Each track sprocket's hub slides onto a keyed 40 mm shaft, and one M12 × 35 bolt of class 8.8 in the shaft's end holds it there. What I'm missing is the piece between bolt and hub. It must pass the bolt's full preload, about 42 kN, into the hub, which in turn clamps a seal sleeve and a bearing against the shaft's shoulder.

The hub's end face is flat from 41 to 62 mm diameter, and the shaft ends 1 mm below it. A side plate hangs 48 mm outside that face; the bolt's head, 7.5 mm high, has to fit in there too. Expect mud and water. Two per robot, 200 a year.

The bolt's head presses near the middle while the hub carries at a mean diameter of about 50 mm, so this washer works as a bent plate.

Across a diameter the moment is 42,000 × (24.8 − 7.5) / π = 231,000 N mm. At 12 mm thick, a section 47 mm wide sees about 205 MPa on average. By plate theory the hoop stress peaks near 520 MPa at the bore's edge toward the shaft, so normalised C45, with a yield point of about 305 MPa, yields a little there. The whole section yields only at 47 × 12² / 4 × 305 = 516,000 N mm, 2.2 times the moment, so the washer holds the preload. At 6 mm that limit would be 129,000 N mm, and the washer would dish and lose the preload.

The outside is 60 mm with 1 mm chamfers, so it rests on the hub from 41 to 58 mm. The bore is 13 mm for the M12 bolt. It is turned from bar and zinc-plated against the wet. With the bolt's head it takes 19.5 of the 48 mm to the side plate.

The part in build123d (millimetres):

```python
"""End washer."""

from build123d import *

END_WASHER = (13, 60, 12)  # stiff enough for the full preload of its M12 bolt


def outline(points, plane=Plane.XY):
    """A polygon; a third number rounds that corner."""
    with BuildSketch() as sketch:
        with BuildLine():
            Polyline(*[p[:2] for p in points], close=True)
        make_face()
        for x, y, radius in (p for p in points if len(p) == 3):
            fillet(sketch.vertices().sort_by_distance((x, y, 0))[0], radius)
    face = sketch.face()
    return plane * (face if face.normal_at().Z > 0 else -face)


def turned(*points):
    """Half the section of a round piece, from (diameter, z); a third number chamfers that corner."""
    spots, corners = [Vector(p[0] / 2, p[1]) for p in points], []
    for k, (point, spot) in enumerate(zip(points, spots)):
        neighbours = (spots[k - 1], spots[(k + 1) % len(spots)])
        corners += [spot + (n - spot).normalized() * point[2] for n in neighbours] if len(point) == 3 else [spot]
    return outline([(c.X, c.Y) for c in corners], Plane.XZ)


bore, outside, thickness = END_WASHER
with BuildPart() as washer:
    revolve(turned((bore, 0), (outside, 0, 1), (outside, thickness, 1), (bore, thickness)))

result = washer.part
```
